- Stationary core of a drone's outrunner motor; 1,200 a year.
- Datum: the flat top of a controller case, on the motor's axis; x outward along the drone's arm, z up. The case is 64 mm wide and runs from x = -88 to x = 44, with a hump 10 mm high that begins at x = -56 and lies inward of it. Screws can come up through the case. The motor's three 4 mm phase leads do so too, through a 12 mm hole on its centre line at x = -40.
- Two sealed ball bearings with C3 clearance, 6001-2RS C3, 12 × 28 × 8 mm, carry the shaft. A washer and screw head under the lower one need 3.75 mm.
- Stator: glued on, bore 40.06 mm, 20 mm high, 96 mm outside, its underside at z = 8. Winding ends reach down to z = 5, between radii of 34 and 46 mm.
- The turning magnet ring, 104 mm outside, ends at z = 6. The turning bell closes the top at z = 31.5, outside a small boss on the upper bearing.
- Load: 220 N of lift on the shaft, 7.5 N·m peak torque, 4,600 rpm.
- Cooling air must reach the windings. Dust and spray.

Bearings and stator must share one axis, or the magnets' gap becomes uneven. Both bearing seats and the 40 mm stator seat are therefore turned in one chucking from 6061-T6 bar.

The seats are 27.98 mm, a 0.02 mm press on the outer rings. Between them stands a land of 24 mm bore and 7 mm height. Lift pushes the lower bearing up against it: 220 N on 163 mm² is 1.35 MPa, so the press fit doesn't hold the craft up. That bearing starts 7 mm up, which leaves about 3 mm under the screw head.

The tower ends at z = 30, 1.5 mm below the bell. The flange is 104 mm wide and only 4 mm thick, 2 mm clear of the magnet ring. In the middle it steps up to 8 mm, where the stator rests and four M4 threads get their full depth.

Eight 16 mm vents lie on a 40 mm radius. Air enters through the two that stand clear beside the case, and through the open parts of the four next to them and of the one at its outer end. The eighth lies wholly over the case and lets the phase leads up to the windings.

The part in FreeCAD (millimetres):

```python
"""Motor base."""

import math
import FreeCAD as App
import Part
from FreeCAD import Vector

MOTOR_D = 104
BASE_T, BASE_STEP, TOWER_D, TOWER_H, BASE_SCREW, BASE_VENTS = 4, (60, 8), 40, 30, 17.5, (40, 16, 8)
BEARING = (12, 28, 8)
BEARING_Z = (7, 22)
BEARING_LAND = 24
BEARING_SEAT = 27.98
SIDES = (1, -1)


def sin(degrees):
    return math.sin(math.radians(degrees))


def cos(degrees):
    return math.cos(math.radians(degrees))


def drilling(x, y, d, depth):
    return Part.makeCylinder(d / 2, depth + 1, Vector(x, y, -0.5))


def turned(profile):
    """Revolves a closed (radius, place along the axis) profile."""
    points = [Vector(r, 0, z) for r, z in profile]
    face = Part.Face(Part.makePolygon(points + points[:1]))
    return face.revolve(Vector(0, 0, 0), Vector(0, 0, 1), 360)


def around(at, half):
    return [(at[0] + a * half[0], at[1] + b * half[1]) for a in SIDES for b in SIDES]


BASE_OUTSIDE = [(MOTOR_D / 2, 0), (MOTOR_D / 2, BASE_T), (BASE_STEP[0] / 2, BASE_T), (BASE_STEP[0] / 2, BASE_STEP[1]), (TOWER_D / 2, BASE_STEP[1]), (TOWER_D / 2, TOWER_H - 0.5), (TOWER_D / 2 - 0.5, TOWER_H)]
BASE_UPPER = [(BEARING_SEAT / 2 + 0.5, TOWER_H), (BEARING_SEAT / 2, TOWER_H - 0.5), (BEARING_SEAT / 2, BEARING_Z[1]), (BEARING_LAND / 2, BEARING_Z[1])]
BASE_LOWER = [(BEARING_SEAT / 2 + 0.5, 0), (BEARING_SEAT / 2, 0.5), (BEARING_SEAT / 2, BEARING_Z[0] + BEARING[2]), (BEARING_LAND / 2, BEARING_Z[0] + BEARING[2])]


def base_holes():
    r, d, count = BASE_VENTS
    return ([drilling(x, y, 4, BASE_STEP[1]) for x, y in around((0, 0), (BASE_SCREW, BASE_SCREW))]
            + [drilling(r * cos(360 * k / count), r * sin(360 * k / count), d, BASE_T) for k in range(count)])


def make_motor_base():
    part = turned(BASE_OUTSIDE + BASE_UPPER + BASE_LOWER[::-1])
    return part.cut(base_holes())


result = make_motor_base()
Part.show(result)
```
